A floor robot's sliding bumper is open underneath, and this part closes it along the front half; 60,000 a year are needed. Radii are from the bumper's axis and heights from the floor: the bumper's wall ends at 19.5 mm, outer radius 165.6, 93.5° each side of the nose, with six bosses bored 1.8 mm at radius 161.8, at 11.7°, 51.5° and 90° each side. With the bumper pushed in, the chassis stays inside radius 151.2, except within 10.5° of the nose, where its sloping belly hangs over the part, 18.2 mm up at radius 153 and 19.8 mm at 156.5; the part must clear a 15 mm door sill, and a wall blow can press its inner edge against the chassis with about 75 N.

The sill and the bumper's lower edge leave 4.5 mm of height. I use 3 mm, so the underside lies at 16.5 mm and clears the sill by 1.5 mm. It is a flat ABS moulding, gated at the nose.

The ring runs from radius 153 to 165.3, which keeps it 1.8 mm off the chassis when pushed in and 0.3 mm inside the bumper's face. At the nose a square inner edge would hit the belly, since its top would stand at 19.5 mm where the belly is at 18.2. I bevel it from 17.5 mm at radius 153 to full height at 156.5, which leaves at least 0.3 mm.

Six 2.2 mm screws go up into the bosses. Their heads sink 1.8 mm, flush with the underside, so nothing catches on a sill, and 1.2 mm of plastic remains under each head. The 75 N is 12.5 N a screw if they share it.

The part in build123d (millimetres):

```python
"""Bumper strip. Clears a 15 mm sill by 1.5, with its screws flush."""

from collections import namedtuple
from math import cos, radians, sin
from build123d import *

def polar(r, angle, about=(0, 0)):
    return about[0] + r * cos(radians(angle)), about[1] + r * sin(radians(angle))


def both(*points):
    """The points on the left side, then their images on the right."""
    return [(side * x, y) for side in SIDES for x, y in points]


SIDES = LEFT, RIGHT = 1, -1
DRAFT = 1.0
Screw = namedtuple("Screw", "d head_d head_h pilot clearance boss")
ST22 = Screw(2.2, 4.2, 1.8, 1.7, 2.6, 5.0)
BUMPER_Z = 19.5
BUMPER_ANGLE = 93.5
STRIP_R = (153, 165.3)
STRIP_T = 3
STRIP_SINK = ST22.head_h
STRIP_SCREW_R = 161.8
STRIP_LUGS, STRIP_PILLARS = both(*[polar(STRIP_SCREW_R, angle - 90) for angle in (11.7, 51.5)]), both((STRIP_SCREW_R, 0))
STRIP_SCREWS = STRIP_LUGS + STRIP_PILLARS
Via = namedtuple("Via", "x y")  # a point that an arc passes between its two neighbours
Knee = namedtuple("Knee", "x y")  # a corner that a parabola blends from one neighbour to the other
CUT = Mode.SUBTRACT


def outline(*points, r=0):
    """A closed outline of lines and arcs, its corners rounded by r."""
    with BuildSketch() as sketch:
        with BuildLine():
            for k, point in enumerate(points):
                ahead = points[(k + 1) % len(points)]
                if isinstance(point, Via):
                    ThreePointArc(points[k - 1], tuple(point), ahead)
                elif isinstance(point, Knee):
                    Bezier(points[k - 1], tuple(point), ahead)
                elif not isinstance(ahead, (Via, Knee)):
                    Line(point, ahead)
        make_face()
        if r:
            fillet(sketch.vertices(), r)
    return sketch.sketch


def discs(d, *points):
    with BuildSketch() as sketch:
        with Locations(*points or [(0, 0)]):
            Circle(d / 2)
    return sketch.sketch


def sector(r0, r1, half_angle, r=0):
    """Part of a ring, symmetric about the nose."""
    a, b = -90 - half_angle, -90 + half_angle
    return outline(polar(r0, a), polar(r1, a), Via(0, -r1), polar(r1, b), polar(r0, b), Via(0, -r0), r=r)


def prism(sketch, z0, z1, draft=DRAFT, mode=Mode.ADD, on=Plane.XY):
    """Extrudes the sketch from z0 to z1, narrowing on the way by the draft."""
    way = (0, 0, 1 if z1 > z0 else -1)
    solids = extrude(Pos(0, 0, z0) * sketch, abs(z1 - z0), dir=way, mode=Mode.PRIVATE).solids()
    if draft:
        solids = [s.draft([f for f in s.faces() if abs(f.normal_at().Z) < 1e-6], Plane((0, 0, z0), z_dir=way), draft) for s in solids]
    add([on.location * s for s in solids], mode=mode)


def turned(*profile, half_angle=0, mode=Mode.ADD, on=Plane.XY):
    """Revolves (radius, height) points about z: all round, or by half_angle each side of the nose."""
    section = Rot(0, 0, -90 - half_angle) * Plane.XZ.location * outline(*profile)
    add(on.location * revolve(section, Axis.Z, 2 * half_angle or 360, mode=Mode.PRIVATE), mode=mode)


def holes(points, d, z0, z1, draft=0):
    """Cored holes, d across at their mouths z0."""
    prism(discs(d, *points), z0, z1, draft, CUT)


z = BUMPER_Z - STRIP_T
with BuildPart() as strip:
    prism(sector(*STRIP_R, BUMPER_ANGLE, 0.8), z, BUMPER_Z, 2)
    turned((STRIP_R[0], z + 1), (STRIP_R[0] + 3.5, BUMPER_Z), (STRIP_R[0], BUMPER_Z), mode=CUT)  # slides under the belly
    holes(STRIP_SCREWS, ST22.head_d + 0.5, z, z + STRIP_SINK)
    holes(STRIP_SCREWS, ST22.clearance, z, BUMPER_Z)

result = strip.part
```
